- Houses the contact spring in the top of a breaker pole's insulating rod. Yearly need: 3,000.
- Depths count from the rod's top face. The rod is cast epoxy, 64 mm across there, and is cast round this part.
- Spring: a stack of discs, 40 mm across and 31 mm high as fitted. It presses with 1,550 N when the contacts touch and 2,200 N when closed.
- On it lies a piston, 40.2 mm across and 6 mm thick. Its 19.9 mm stem runs down through the discs, 31.5 mm below the piston, and sinks 3.9 mm at each closing.
- A guide sleeve closes the top, flush with the rod: thread M45 × 1.5, 10 mm long, then a 43 mm spigot, 3 mm long. It must seat firmly, since it sets the preload.
- This end is live at 12 kV (test 42 kV). An earthed insert in the same epoxy begins 102 mm down.

The spring's preload stays locked between a floor and a screwed sleeve, so the housing is a threaded steel cup: C45, turned and bored from bar, then zinc-plated.

The depths add up from the top: 13 mm for the sleeve, 6 for the piston and 31 for the discs put the spring's floor at 50 mm. A 20 mm well goes 7 mm deeper and gives the stem 6.5 mm of room for its 3.9 mm. The 40.4 mm bore guides the piston with 0.1 mm a side. The sleeve bottoms on a shoulder, so the preload doesn't depend on how it is tightened.

Outside, the cup is 50 mm across and 60 mm high, which leaves 42 mm of epoxy to the earthed insert. Its lower edge is rounded by 6 mm, as a sharp one would concentrate the field.

The wall is thinnest at the thread, 2.5 mm: 1,550 N / 373 mm² = 4 MPa. A 47 mm waist keys the cup into the epoxy when the rod pulls the contacts open.

The part in OpenSCAD (millimetres):

```openscad
// Spring cup. z = 0 is its underside; its mouth, at z = CUP_H, lies flush with the rod's top face.

$fn = 96;

CUP_D = 50;
CUP_H = 60;
CUP_FLOOR = 10;
CUP_WELL = 7;
CUP_ROUND = 6;
STACK_L = 31;
PISTON_T = 6;
SLEEVE_D = 45;
SLEEVE_SPIGOT = 3;
PLUNGER_D = 20;

SLEEVE_AT = CUP_FLOOR + STACK_L + PISTON_T;  // from the cup's underside
SLEEVE_THREAD = CUP_H - SLEEVE_AT - SLEEVE_SPIGOT;

eps = 0.01;

module cup_outside() {
    r = CUP_D / 2;
    rotate_extrude()
        polygon(concat(
            [[0, 0]],
            [for (i = [0 : 24])
                let (a = -90 + i * 90 / 24)
                [r - CUP_ROUND + CUP_ROUND * cos(a), CUP_ROUND + CUP_ROUND * sin(a)]],
            [[r, 20], [r - 1.5, 22], [r - 1.5, 28], [r, 30], [r, CUP_H], [0, CUP_H]]
        ));
}

// A hole down the axis from the cup's mouth.
module drill(d, depth) {
    translate([0, 0, CUP_H - depth])
        cylinder(d = d, h = depth + eps);
}

difference() {
    cup_outside();
    drill(SLEEVE_D, SLEEVE_THREAD + 0.5);
    drill(SLEEVE_D - 1.6, CUP_H - SLEEVE_AT);  // the guide sleeve is screwed down on this shoulder
    drill(40.4, CUP_H - CUP_FLOOR);
    drill(PLUNGER_D, CUP_H - CUP_FLOOR + CUP_WELL);
}
```
